Design the seal between a switch panel and the sloping front wall of a field robot's hull, which gets rain, mud and spray. Positions are from the panel's centre, x up the slope and y across.

1. The panel is 48 × 204 mm with corners of 4 mm radius.
2. Eight M3 screws at x ±16, y -95, -20, 54 and 95 pull it down on steel washers, 7 mm across and 2 mm thick, which lie on the wall. Their threads run through the wall into the hull, and medium threadlocker seals them.
3. The wall has three openings for the units behind the panel: 34 × 46 mm at y -56, 31 × 54 mm at y 20, both with 2 mm corners, and 24 mm round at y 68.
4. Both faces are powder-coated 2 mm sheet, not machined.
5. The panel comes off for service and must seal again.

100 a year are needed.

Two thin painted sheets with screws up to 75 mm apart won't press a hard gasket evenly, so the seal has to be soft. Closed-cell EPDM foam takes up the waviness, soaks up no water and stands weather.

It is 3 mm thick when free. The washers stop the panel at 2 mm, so the foam is always squeezed by a third, however hard the screws are turned.

The holes are 7 mm, the washers' own size: the foam holds the washers in place during assembly, and no foam gets under them. Water that creeps under a screw's head and down through its washer is stopped by the threadlocker, not by the foam, so the screws need fresh threadlocker each time the panel goes back on. The outline follows the panel and the three windows follow the wall, so nothing hangs into the openings. The narrowest bridges, 3.5 mm, are between the end screws and the panel's short edges.

It is cut flat from sheet in one piece, without joints in the corners.

The part in CadQuery (millimetres):

```python
"""Panel gasket."""

import cadquery as cq

SIDES = (-1, 1)
GASKET = 3
GASKET_SPACER = {3: (7, 3.2), 4: (9, 4.3)}  # washers in a gasket's holes, which the screws clamp: outside, bore
PANEL_SIZE, PANEL_CORNER = (48, 204), 4
SWITCH_WINDOW, METER_WINDOW, SOCKET_WINDOW = (34, 46), (31, 54), 24
PANEL_SCREWS = [(e * 16, y) for e in SIDES for y in (-95, -20, 54, 95)]
SOCKET_Y = 68
METER_Y = 20
SWITCH_Y = -56


def panel_windows():
    return (
        cq.Sketch()
        .push([(0, SWITCH_Y)])
        .rect(*SWITCH_WINDOW)
        .reset()
        .push([(0, METER_Y)])
        .rect(*METER_WINDOW)
        .reset()
        .vertices()
        .fillet(2)
        .reset()
        .push([(0, SOCKET_Y)])
        .circle(SOCKET_WINDOW / 2)
        .reset()
    )


def panel_outline(hole):
    return (
        cq.Sketch()
        .rect(*PANEL_SIZE)
        .vertices()
        .fillet(PANEL_CORNER)
        .reset()
        .push(PANEL_SCREWS)
        .circle(hole / 2, mode="s")
        .reset()
    )


gasket = (
    cq.Workplane("XY")
    .placeSketch(panel_outline(GASKET_SPACER[3][0]))
    .extrude(GASKET)
    .cut(cq.Workplane("XY").placeSketch(panel_windows()).extrude(GASKET))
)

result = gasket
```
